A robot is lifted by two fork-truck pockets, one on each side, and pairs of this part hold each pocket out from its mounting plate. Measure outward from the plate's back and upward from the centre of its four screws. The plate is 12 mm thick and reaches from −56 to +84 mm in height. The pocket is a steel box, 200 wide and 90 high with 10 mm corner radii; its inner wall stands 121 mm out and its middle 88 mm up. The two gussets of a pair stand 56 mm apart between centres, and the pocket's middle lies 22 mm to one side of the middle between them. Each pocket lifts 4 kN, acting 100 mm beyond that wall. Four parts go into a robot, so 6,000 are needed each year.

The part is a flat bracket in bending, and a plate on edge does that with the least work. I cut it by laser from 10 mm S235, which welds well to the plate and the pocket, and tumble it to take off the sharp edges.

Its outer edge is 70 mm high, exactly the flat of the pocket's wall between the corner radii, so the weld never runs on to a curve. The inner edge is 112 mm high, from −40 to +72, and stays within the mounting plate. Straight lines join the two.

At the pocket, a pair carries 4 kN × 100 mm = 400 N·m on 2 × 10 × 70² / 6 = 16,300 mm³, or 25 MPa. At the plate the moment is 836 N·m, but the greater height brings the stress down to 20 MPa.

Those figures are for even shares. With the load at the pocket's middle, 22 mm to one side, the nearer gusset takes up to (28 + 22) / 56 = 89% of it. That makes up to 44 MPa at the pocket and 36 MPa at the plate, still less than a fifth of the 235 MPa at which S235 yields.

The part in CadQuery (millimetres):

```python
"""Pocket gusset."""

import cadquery as cq

FORK_BOSS_Z = (592, 652)
FORK_BOSS_Y = 269
POCKET_Y = (390, 590)
POCKET_Z = (665, 755)
FORK_PLATE = (180, 140, 12)
GUSSET_T = 10

POCKET_OUT, POCKET_UP = POCKET_Y[0] - FORK_BOSS_Y, sum(POCKET_Z) / 2 - sum(FORK_BOSS_Z) / 2


def make_pocket_gusset():
    return (
        cq.Workplane("XY")
        .polyline([(FORK_PLATE[2], -40), (POCKET_OUT, POCKET_UP - 35), (POCKET_OUT, POCKET_UP + 35), (FORK_PLATE[2], 72)])
        .close()
        .extrude(GUSSET_T)
    )


result = make_pocket_gusset()
```
